- Fixed pivot on one side of a robot's nodding head. The head's servo turns the head against it.
- Datum: outer face of the yoke arm, measured inward in mm. The part goes in from outside.
- Yoke arm: 6 thick, 19 bore, three M4 threads on a 29 circle, one of them at the top.
- Ball bearing 17 x 26 x 5 at 40 to 45, in a housing that ends at 52.5.
- A retaining clip for a 17 shaft sits behind that housing and ties arm and head together. Its groove: 15.4 across, 1.1 wide.
- Servo coupling: a 6 wide slot, open at 57.5, floor at 63, lying fore and aft when the head is level.
- Loads: 60 N across the bearing; 8.3 N m when someone pushes the head onto its stop.
- Quantity: 50 a year.

Everything is fitted from outside, so the stub only gets smaller inward: flange, 18.98 mm in the arm, 16.99 mm in the bearing, then a tang. The step at 40 mm bears on the bearing's inner ring.

The tang decides the material. It is 5.95 mm thick and about 17 wide, and 8.3 N m twists it to roughly 50 MPa. That suits C45 steel, which also holds a sharp clip groove. Bending is small: 60 N over 36 mm makes 2.2 N m, or 3 MPa in the 19 mm shank.

The groove starts at 52.7 mm, 0.2 behind the housing, so the clip goes in without force and leaves little end play. The tang ends at 62.5 mm, half a millimetre off the slot's floor, and engages over 5 mm. Its 1 mm lead-ins help it find the slot.

The 38 by 4 mm flange has three 4.5 mm holes. After turning, the tang is milled and the part blackened.

The part in CadQuery (millimetres):

```python
"""Drive stub."""

import cadquery as cq

ARM_Y = 163
CORE_T = 6
STUB_D = 19
STUB_PCD = 29
STUB_BORE = 13.8
CLIP_GROOVE = (15.4, 1.1)
TILT_SPIGOT = 3.5
CHEEK_OUT = 117
TILT_HOUSING_L = 9.5
TILT_SERVO_Y = 96

CORE_OUT = ARM_Y + CORE_T / 2  # the yoke arm's outer face, from the head's middle like the next three
BEARING_OUT = CHEEK_OUT + TILT_HOUSING_L - 0.5  # the tilt bearings' outer faces
COUPLING_Y = TILT_SERVO_Y + 3
CLIP_Y = CHEEK_OUT - TILT_SPIGOT - 0.2  # the outer walls of the clips' grooves
TANG = (5.95, 7, 1)  # thickness, length, lead-in


def make_stub(driven):
    """z = 0 on the yoke arm's outer face. z points outward, so depths inward are negative; y is up.
    The left stub ends in a tang for the servo; the right one is hollow for the leads.
    A clip in each one's groove, behind the housing, ties the yoke's arms together through the head."""
    shoulder, groove, end = (y - CORE_OUT for y in (BEARING_OUT, CLIP_Y, COUPLING_Y + 4.5 if driven else CLIP_Y - 4))
    (floor, width), half = CLIP_GROOVE, TANG[0] / 2

    flange = cq.Workplane("XY").circle(38 / 2).extrude(4).edges("%CIRCLE").chamfer(0.5)
    seat = cq.Workplane("XY").circle((STUB_D - 0.02) / 2).extrude(shoulder)
    shaft = cq.Workplane("XY").circle(16.99 / 2).extrude(end)
    clip = cq.Workplane("XY", origin=(0, 0, groove)).circle(STUB_D / 2).circle(floor / 2).extrude(-width)
    part = flange.union(seat).union(shaft).cut(clip)

    if not driven:
        part = part.faces(">Z").workplane().hole(STUB_BORE)
        part = part.faces(">Z").edges(cq.selectors.RadiusNthSelector(0)).chamfer(1)
    part = part.faces("<Z").edges().chamfer(0.5)
    part = part.faces(">Z").workplane().polarArray(STUB_PCD / 2, 90, 360, 3).hole(4.5, 4)

    if driven:
        flat = [(half - TANG[2], end), (10, end), (10, end + TANG[1]), (half, end + TANG[1]), (half, end + TANG[2])]
        cheek = cq.Workplane("YZ").polyline(flat).close().extrude(10, both=True)
        part = part.cut(cheek).cut(cheek.mirror("XZ"))
    return part


result = make_stub(True)
```
